A small wheeled robot is built on two horizontal decks, one above the other; 600 are needed a year. Positions are in mm from the deck's centre, x to the left, y to the rear.

- Both decks: M2 spacers at (±24.5, 32) and (±19.5, -16); M2.5 motor-block screws at (±20.25, 0).
- Lower deck: 2.5 mm block dowels at (±20.25, -9) and (±20.25, 6), which must hold the motor blocks' direction to 0.2 degrees; M3 castor stud at (0, -26), which pushes up with 40 N; a 12 mm strap round a 30 mm wide battery, centred on y = 13.
- Upper deck: M2.5 posts at (-22.5, ±38.5) and (8.5, ±38.5). The front pair presses down with 57 N.
- Tyres turn beyond x = ±46.
- Users bolt on their own M2.5 items.
- Indoor use, frequent handling.

The two decks share their spacer and block positions, so I put both hole sets in one plate and stock a single part. The unused holes cost laser time, and the reaming of four dowel holes in each upper deck, which has no dowels.

It is 1.5 mm 5052 sheet, laser-cut, tumbled and anodised. At the front spacers the posts' load gives 57 x 22.5 / 30.6 = 42 MPa, averaged over the width. The castor's 40 N across 39 mm, on a 20 mm strip, gives 62. The yield is about 190.

The outline is a 100 mm circle cut to 86 mm wide, which leaves 3 mm to each tyre. 

The dowel holes are reamed to 2.55 mm after cutting. Over 15 mm, 0.05 mm of play lets a block turn 0.2 degrees. 

The posts sit at the ends of 2.8 mm slots, so the slot end places the post and the rest of the slot is free for users' screws, along with the spare 2.8 mm holes that the motors leave clear. Two slots, 15 mm long at x = ±16, pass the battery strap.

The model, in CadQuery:

```python
"""Deck."""

import math
import cadquery as cq

DECK_D = 100
DECK_W = 86
DECK_T = 1.5
WAIST_W, WAIST_L, DECK_CORNER_R = 83, 28, 1
SLOT_W, RIM_SLOT_FROM, LONG_SLOT_FROM, SHORT_SLOT_Y, SHORT_SLOT_L = 2.8, 8, 28, 30, 8
SIDE_SLOT_AT, SIDE_SLOT_L = (32, 18), 14
CENTRE_HOLE, GRID_HOLE = 12, 2.8
GRID_HOLES = [(32.5, 33.5), (32.5, -8), (32.5, -28), (26, 20), (14.5, 3)]
TAIL_HOLES = [(0, 40.5), (0, 47)]
SQUARE_HOLE_AT, SQUARE_HOLE = (28, 4), 4
CLEARANCE = {2: 2.2, 2.5: 2.8, 3: 3.2}
SPACERS = [(side * x, y) for x, y in ((24.5, 32), (19.5, -16)) for side in (1, -1)]
SPACER_M = 2
POST_XS, POST_Y = (-22.5, 8.5), 38.5
POST_M = 2.5
RIM_SLOT_R, RIM_SLOT_TO = math.hypot(POST_XS[0], POST_Y), math.degrees(math.atan2(-POST_XS[0], POST_Y))
GEARBOX_X = 23.5
BLOCK_T = 6.5
BLOCK_Y = -1.5
BLOCK_SCREW_Y = 0
BLOCK_X = GEARBOX_X - BLOCK_T / 2
DOWEL_PITCH = 15
DOWEL_HOLE = 2.55
BLOCK_SCREWS = [(side * BLOCK_X, BLOCK_SCREW_Y) for side in (1, -1)]
DOWELS = [(side * BLOCK_X, BLOCK_Y + end * DOWEL_PITCH / 2) for side in (1, -1) for end in (-1, 1)]
CASTOR_Y = -26
STEM_M = 3
STRAP_Y = 13
STRAP_SLOT_X = 16
STRAP_SLOT_L = 15


def polar(radius, angle):
    return radius * math.cos(math.radians(angle)), radius * math.sin(math.radians(angle))


def make_deck():
    """One plate serves as the lower and the upper deck."""
    waist = (
        cq.Workplane("XY")
        .rarray(WAIST_W + 10, 1, 2, 1)
        .rect(10, WAIST_L)
        .extrude(DECK_T)
        .edges("|Z")
        .fillet(DECK_CORNER_R)
    )
    deck = (
        cq.Workplane("XY")
        .circle(DECK_D / 2)
        .extrude(DECK_T)
        .intersect(cq.Workplane("XY").rect(DECK_W, DECK_D + 2).extrude(DECK_T))
        .cut(waist)
    )

    # slots along the rim, whose ends locate the right posts
    inner, outer = RIM_SLOT_R - SLOT_W / 2, RIM_SLOT_R + SLOT_W / 2
    for start in (90 - RIM_SLOT_TO, 90 + RIM_SLOT_FROM, 270 - RIM_SLOT_TO, 270 + RIM_SLOT_FROM):
        end = start + RIM_SLOT_TO - RIM_SLOT_FROM
        middle = (start + end) / 2
        deck = (
            deck.moveTo(*polar(inner, start))
            .threePointArc(polar(inner, middle), polar(inner, end))
            .tangentArcPoint(polar(outer, end), relative=False)
            .threePointArc(polar(outer, middle), polar(outer, start))
            .tangentArcPoint(polar(inner, start), relative=False)
            .close()
            .cutBlind(DECK_T)
        )

    # straight slots, whose ends locate the left posts
    deck = (
        deck.rarray(2 * POST_XS[1], LONG_SLOT_FROM + POST_Y, 2, 2)
        .slot2D(POST_Y - LONG_SLOT_FROM + SLOT_W, SLOT_W, 90)
        .cutBlind(DECK_T)
    )
    for places, length in (
        ([(0, SHORT_SLOT_Y)], SHORT_SLOT_L),
        ([(side * SIDE_SLOT_AT[0], SIDE_SLOT_AT[1]) for side in (1, -1)], SIDE_SLOT_L),
        ([(side * STRAP_SLOT_X, STRAP_Y) for side in (1, -1)], STRAP_SLOT_L),
    ):
        deck = deck.pushPoints(places).slot2D(length, SLOT_W, 90).cutBlind(DECK_T)

    square_holes = (
        cq.Workplane("XY")
        .pushPoints([(side * SQUARE_HOLE_AT[0], SQUARE_HOLE_AT[1]) for side in (1, -1)])
        .rect(SQUARE_HOLE, SQUARE_HOLE)
        .extrude(DECK_T)
        .edges("|Z")
        .fillet(DECK_CORNER_R)
    )
    deck = deck.cut(square_holes)

    # holes
    spare = [(side * x, y) for x, y in GRID_HOLES for side in (1, -1)] + TAIL_HOLES
    for places, size in (
        ([(0, 0)], CENTRE_HOLE),
        (spare, GRID_HOLE),
        (SPACERS, CLEARANCE[SPACER_M]),
        (BLOCK_SCREWS, CLEARANCE[POST_M]),
        (DOWELS, DOWEL_HOLE),
        ([(0, CASTOR_Y)], CLEARANCE[STEM_M]),
    ):
        deck = deck.pushPoints(places).circle(size / 2).cutBlind(DECK_T)
    return deck


result = make_deck()
```
